- Connects the idle end of a door's swinging frame to its 10 mm stub shaft.
- Datum: the shaft's axis, with the door hanging open; z up, y towards the door, x inwards from the clamp's face.
- The stub is ground to 9.99 mm (10 g6) and reaches 15 mm in from that face.
- Clamp: a 4 mm dowel at y = 1.5, z = -20 makes block and stub turn together; an M3 screw at y = 1.5, z = -13.5 draws them together.
- Swing plate: lies on a face at y = 7.5, with M3 screws at x = 5, z = -9 and -25.
- Carrier bar: lies on a face at z = 14, with M3 screws at x = 5, y = -6.7 and 2.8.
- The swing plate's spine begins 17 mm in from the clamp's face.
- It takes 180 N across the shaft when the door lands, and almost no torque.
- Make 120 a year.

Four neighbours meet here on three faces, and the holes decide the shape. I mill the block from 25.4 aluminium bar, since 19.05 bar would leave only 0.05 to clean up both sides of its 19 mm width. The arm is 10 thick, so the M3 threads at its middle have 3.5 mm of metal on either side.

Ten millimetres would be a short grip on a 10 mm shaft. A round-fronted boss lengthens the reamed bore to 15, as far as the stub reaches, and ends 2 mm short of the spine. The landing load then presses with 180 / (15 x 10) = 1.2 MPa.

The holes cross inside the arm, so their depths matter. The bar's threads are 5.6 deep and their drillings stop about 2 mm from the bore. The swing plate's holes pass 1.5 from the dowel and from the draw screw. The dowel is a press fit here, and its hole has a lead-in. The block is anodised black with the bore and the dowel's hole plugged, since the film would close each by 0.01 or more, and the stub has only 0.01 of play.

CAD program (FreeCAD, mm):

```python
"""Left carrier block. x = 0 is where arm and boss meet, 10 mm in from the clamp's face."""

import FreeCAD as App
import Part
from FreeCAD import Vector

PITCH = {3: 0.5, 4: 0.7, 5: 0.8}
DOWEL_PRESS = 3.98
LEAD_IN = 0.4                       # chamfer at the mouth of a seat
BORE_D = 10
SWING_FRONT = 7.5
SWING_LOW = -29.5
SWING_SCREW_ZS = (-9, -25)
SWING_TAP = 8
ARM_TOP = 14
DRIVE_PIN_AT = (1.5, -20)
TIE_AT = (1.5, -13.5)
ARM_T, ARM_FRONT, ARM_CHAMFER = 10, -11.5, 1.5
ARM_OUTLINE = [(ARM_FRONT, SWING_LOW), (SWING_FRONT, SWING_LOW), (SWING_FRONT, ARM_TOP), (ARM_FRONT + ARM_CHAMFER, ARM_TOP), (ARM_FRONT, ARM_TOP - ARM_CHAMFER)]
BOSS_L, BOSS_R = 5, 10.5
BOSS_OUTLINE = [(-BOSS_R, -BOSS_R, BOSS_R - 0.5), (SWING_FRONT, -BOSS_R), (SWING_FRONT, BOSS_R), (-BOSS_R, BOSS_R, BOSS_R - 0.5)]
CARRIER_SCREW_YS = (-6.7, 2.8)
CARRIER_TAP = 5.6


def across_x(corners, x, length):
    """A prism from x toward +x, through corners (y, z), or (y, z, radius) where one is rounded."""
    points = [Vector(x, c[0], c[1]) for c in corners]
    prism = Part.Face(Part.makePolygon(points + points[:1])).extrude(Vector(length, 0, 0))
    for c in corners:
        if len(c) > 2:
            middle = Vector(x + length / 2, c[0], c[1])
            edges = [e for e in prism.Edges if e.CenterOfMass.distanceToPoint(middle) < 1e-3]
            prism = prism.makeFillet(c[2], edges)
    return prism


PX = Vector(1, 0, 0)
NX = Vector(-1, 0, 0)
PY = Vector(0, 1, 0)
PZ = Vector(0, 0, 1)


# Each tool starts at a point on a face whose outward normal is way.
def drilled(d, depth, point, way):
    return Part.makeCylinder(d / 2, depth, point, way * -1)


def tap_drill_depth(d, depth):
    return depth + 3 * PITCH[d]


def tapped(d, depth, point, way):
    """A blind thread, and the drilled run-out under it."""
    return [
        drilled(d, depth, point, way),
        drilled(d - PITCH[d], tap_drill_depth(d, depth), point, way),
    ]


def lead_in(d, point, way):
    return Part.makeCone(d / 2 + LEAD_IN, d / 2, LEAD_IN, point, way * -1)


def make_right_carrier_block():
    arm = across_x(ARM_OUTLINE, 0, ARM_T)
    boss = across_x(BOSS_OUTLINE, -BOSS_L, BOSS_L)
    block = arm.fuse(boss).removeSplitter()

    drive_pin = Vector(ARM_T, *DRIVE_PIN_AT)
    tools = [
        drilled(BORE_D, ARM_T + BOSS_L, Vector(ARM_T, 0, 0), PX),
        lead_in(BORE_D, Vector(-BOSS_L, 0, 0), NX),
        lead_in(BORE_D, Vector(ARM_T, 0, 0), PX),
        drilled(DOWEL_PRESS, ARM_T, drive_pin, PX),
        lead_in(DOWEL_PRESS, drive_pin, PX),
        drilled(3, ARM_T, Vector(ARM_T, *TIE_AT), PX),
    ]
    for y in CARRIER_SCREW_YS:
        tools += tapped(3, CARRIER_TAP, Vector(ARM_T / 2, y, ARM_TOP), PZ)
    for z in SWING_SCREW_ZS:
        tools += tapped(3, SWING_TAP, Vector(ARM_T / 2, SWING_FRONT, z), PY)

    for tool in tools:
        block = block.cut(tool)
    return block.removeSplitter()


result = make_right_carrier_block().mirror(Vector(0, 0, 0), PX)
Part.show(result)
```
